Where one stator coil crosses over two legs of coils of the other phases, the two layers need insulation between them.

- The legs' tops lie 11.2 mm above the stack's face. The crossing coil's underside is at 11.5 mm.
- The legs are 7.8 mm wide and run outward, 7.5° to either side of the crossing's middle.
- The crossing coil covers radii from 45.5 to 52.2 mm. It dips into its own slots at both sides, and there leaves 17.8° free to either side of the middle.
- An insulating ring stands at 52.35 mm radius.
- The winding is class F, for 155 °C. It is laced, varnished and tested at 1,500 V.

There are six crossings at each end of the motor: 360,000 pieces a year.

The space is a 0.3 mm slit, so the part is a flat piece of 0.25 mm polyester laminate, cut on a steel-rule die with no folding. The laminate is a class F grade, as the winding is: plain polyester film is only good for 130 °C.

Its outline is a ring segment. It spans 17° to either side, which covers both legs with over 3 mm to spare at the coil's inner edge and still clears the crossing coil's own sides. Inward it reaches about 43 mm radius, 2.4 mm past the coil, to lengthen the surface path where the wires are exposed. Outward it stops at 52.2 mm, just over 0.1 mm short of the insulating ring, so it lies flat.

It needs no fixing features: the crossing coil lies on it, and lacing and varnish hold the rest.

CAD program (CadQuery, mm):

```python
"""Phase pad. It lies on the legs of two coils, under the coil that crosses them.
The origin is on the motor's axis, x runs through the crossing's middle, and z = 0 is on the legs' tops, 11.2 above the stack's face."""

from math import cos, radians, sin
import cadquery as cq

INNER_END = (45.5, 52.2, 11.5, 20)
PAPER_T = 0.25


def polar(r, angle):
    return r * cos(radians(angle)), r * sin(radians(angle))


PAD_IN, PAD_HALF = 43, 17
PAD_OUT = INNER_END[1] - 0.1


def rounded_corner(r, radius):
    """Start, middle and end of the arc that rounds the corner between the tangents to circle r at -PAD_HALF and PAD_HALF."""
    centre = (r - radius) / cos(radians(PAD_HALF))
    x, y = polar(radius, PAD_HALF)
    return (centre + x, -y), (centre + radius, 0), (centre + x, y)


inner_start, inner_middle, inner_end = rounded_corner(PAD_IN, PAD_IN - 3)
outer_start, outer_middle, outer_end = rounded_corner(PAD_OUT, INNER_END[1] - 3)

result = (
    cq.Workplane("XY")
    .moveTo(*polar(PAD_IN, -PAD_HALF))
    .lineTo(*polar(PAD_OUT, -PAD_HALF))
    .lineTo(*outer_start)
    .threePointArc(outer_middle, outer_end)
    .lineTo(*polar(PAD_OUT, PAD_HALF))
    .lineTo(*polar(PAD_IN, PAD_HALF))
    .lineTo(*inner_end)
    .threePointArc(inner_middle, inner_start)
    .close()
    .extrude(PAPER_T)
)
```
